Sealed housing for a seabed crawler's electronics, and the tie between its two cross frames. Datum: middle of the lower rim; x left, y aft, z up, in mm.

- Hangs a 178 × 431 × 6.35 tray by M4 screws at x ±80, y −200, −45 and 120. Units and wiring need 75 below the tray's upper face.
- Frames bear on its ends, 483.1 apart, with M8 clearance holes at x ±86, z 25 and 77. Each has a 140 × 70 window centred on z 42.
- 7/16-20 fittings, 12.7 shank: eight through the aft window, three forward.
- 5/8-18 connectors, 10 shank: both sides at y −60, z 45; left also at y 80.
- Zinc anode, 44 diameter, M6: right side, y 80, z 53.
- Opens downward, closed by a flat plate. Nothing above z 97.
- Sea water at 8 bar, proof 10. 20 a year.

The housing must hold 10 bar and carry threads on four sides, so I mill it from 6061-T6 plate in one piece and hard anodise it. There is no weld to leak, and 20 a year would not repay a casting pattern.

The top is 12 mm over a 180 × 433 mm room: 0.66 × 1.0 × (180/12)² = 149 MPa at proof, with yield above 240. It bows in by up to 1.1 mm, so the tray sits on 1.5 mm ledges along the long walls, which also take its heat.

Long walls are 10 mm, enough for seven turns of the large connectors. End walls are 25 mm: the frames' M8 holes are drilled 17.5 deep and stay blind. An 8 mm pad does the same for the anode's M6.

The rim is a 12 mm flange with sixteen M6 threads outside an O-ring groove, 2.3 deep for 3 mm cord, a 23 per cent squeeze. The anode's seat stays bare.

CAD program (CadQuery, mm):

```python
"""Electronics case, drawn upside down with the middle of its rim at the origin: x is the brief's y, y is the brief's x, and z points down.
The heights among the constants are from the ground, 269 more than the brief's."""

import cadquery as cq

END_T = 15.88
SMALL_PORT, LARGE_PORT = 11.11, 15.88  # 7/16-20 and 5/8-18 UNF, for wet-mate bulkhead connectors
THREAD_PITCH = {4: 0.7, 6: 1, 8: 1.25}
GROOVE_W = 4
GROOVE_DEPTH = 2.3
REAR_Y = 233
END_FACE, CUT_PLAY = REAR_Y + END_T / 2, 0.6  # the play between cut plates, on each side
WALL, SEAM, FLOOR, ROOM_R = 10, 25, 12, 12
FLANGE_T, BOLT_LINE, GROOVE_LINE = 12, 18, 6
LEDGE_H = 1.5  # the sea bows a floor inward, so the tray stands clear of it on ledges
PAD_H = 8
ANODE_D = 44
BRIDGE_HALF = END_FACE + CUT_PLAY
BRAIN_ROOM, BRAIN_DEPTH, BRAIN_Z, BRAIN_BOLTS = (2 * (BRIDGE_HALF - SEAM), 180), 95, 269, (6, 2)  # the electronics case opens downward
BRAIN_MOUNT_X, BRAIN_MOUNT_ZS, BRAIN_ANODE = 86, (294, 346), (80, 322)
UPPER_PORT, LOWER_PORT = 328, 294
REAR_PORTS = {"lamp": (-16, UPPER_PORT), "camera": (19, UPPER_PORT), "modem": (54, UPPER_PORT), "key": (-52, UPPER_PORT),
              "antenna": (-16, LOWER_PORT), "beacon": (19, LOWER_PORT), "tether": (-52, LOWER_PORT)}
FRONT_PORTS = {"compass": (19, LOWER_PORT), "sonar": (54, UPPER_PORT)}
SIDE_PORT, BRAIN_VALVE, DEPTH_PORT = (-60, 314), (54, LOWER_PORT), (-52, LOWER_PORT)
PAYLOAD_PORT = (80, SIDE_PORT[1])  # y, z in the left wall
TRAY_Z, TRAY_SPAN = BRAIN_Z + BRAIN_DEPTH - FLOOR - LEDGE_H, 150
TRAY_SCREWS = [(x, y) for x in (-80, 80) for y in (-200, -45, 120)]
BOTH = (1, -1)


def drilled(body, face, points, d, depth, way=-1):
    """Blind holes from this workplane, along its normal (way = 1) or against it (way = -1)."""
    return body.cut(face.pushPoints(points).circle(d / 2).extrude(way * depth))


def tap_drill(size):
    return round(size - THREAD_PITCH[size], 1)


def tapped(body, face, points, size, depth, way=-1):
    """Blind threads, with the tap drill two pitches deeper."""
    body = drilled(body, face, points, size, depth, way)
    return drilled(body, face, points, tap_drill(size), depth + 2 * THREAD_PITCH[size], way)


def seam_bolts(room, counts):
    """Bolts along the sides and across the ends of a case's flange."""
    (length, width), (along, across) = room, counts
    sides = [((length - 30) * (k / (along - 1) - 0.5), j * (width / 2 + BOLT_LINE)) for k in range(along) for j in BOTH]
    return sides + [(i * (length / 2 + BOLT_LINE), width * 0.7 * ((k + 0.5) / across - 0.5)) for k in range(across) for i in BOTH]


def rounded(length, width, radius, depth, top=0):
    """A block with rounded corners, this deep below its top."""
    return cq.Workplane("XY", origin=(0, 0, top)).rect(length, width).extrude(-depth).edges("|Z").fillet(radius)


def round_room(room, out, depth, top=0):
    """A block with its outline at this distance from a case's room."""
    return rounded(room[0] + 2 * out, room[1] + 2 * out, ROOM_R + out, depth, top)


# the case's place in the crawler: it lies along y, and its lid comes off from below
BRAIN_SIDE = BRAIN_ROOM[1] / 2 + WALL


def in_brain(points):
    """Points in a wall, with their heights from the ground turned into the case's z."""
    return [(x, BRAIN_Z - z) for x, z in points]


# body, with a pad for the anode
middle, half = BRAIN_ANODE[0], (ANODE_D + 4) / 2
root = half + PAD_H
pad = (
    cq.Workplane("XY")
    .polyline([
        (middle - root, -BRAIN_SIDE),
        (middle - half, -BRAIN_SIDE - PAD_H),
        (middle + half, -BRAIN_SIDE - PAD_H),
        (middle + root, -BRAIN_SIDE),
    ])
    .close()
    .extrude(-BRAIN_DEPTH)
)
case = (
    rounded(2 * BRIDGE_HALF, 2 * BRAIN_SIDE, 3, BRAIN_DEPTH)
    .union(pad)
    .edges("|Z")
    .edges(cq.selectors.BoxSelector(
        (middle - root - 1, -BRAIN_SIDE - 1, -BRAIN_DEPTH),
        (middle + root + 1, -BRAIN_SIDE + 1, 0),
    ))
    .fillet(WALL)
)

# flange: square corners, for the cross frames to bear on
case = case.union(rounded(2 * BRIDGE_HALF, BRAIN_ROOM[1] + 2 * SEAM, 3, FLANGE_T))

# room, with ledges on either side of the tray's clear span
ledge_top = BRAIN_Z - TRAY_Z
case = case.cut(round_room(BRAIN_ROOM, 0, -ledge_top))
case = case.cut(round_room((BRAIN_ROOM[0], TRAY_SPAN), 0, LEDGE_H, ledge_top))

# O-ring groove and seam threads
groove = round_room(BRAIN_ROOM, GROOVE_LINE + GROOVE_W / 2, GROOVE_DEPTH).cut(
    round_room(BRAIN_ROOM, GROOVE_LINE - GROOVE_W / 2, GROOVE_DEPTH)
)
case = case.cut(groove)
case = tapped(case, cq.Workplane("XY"), seam_bolts(BRAIN_ROOM, BRAIN_BOLTS), 6, 15)

# mounts and ports in the ends
mounts = in_brain([(i * BRAIN_MOUNT_X, z) for i in BOTH for z in BRAIN_MOUNT_ZS])
for k, ports in ((1, [*REAR_PORTS.values(), BRAIN_VALVE]), (-1, [*FRONT_PORTS.values(), DEPTH_PORT])):
    end = cq.Workplane("YZ", origin=(k * BRIDGE_HALF, 0, 0))
    case = tapped(case, end, mounts, 8, 15, -k)
    case = drilled(case, end, in_brain(ports), SMALL_PORT, SEAM, -k)

# ports in the sides
for k, ports in ((1, [SIDE_PORT, PAYLOAD_PORT]), (-1, [SIDE_PORT])):
    side = cq.Workplane("XZ", origin=(0, k * BRAIN_SIDE, 0))
    case = drilled(case, side, in_brain(ports), LARGE_PORT, WALL, k)

# anode and tray screws
case = tapped(case, cq.Workplane("XZ", origin=(0, -BRAIN_SIDE - PAD_H, 0)), in_brain([BRAIN_ANODE]), 6, 12)
case = tapped(case, cq.Workplane("XY", origin=(0, 0, ledge_top)), [(y, x) for x, y in TRAY_SCREWS], 4, 7.5)

result = case
```
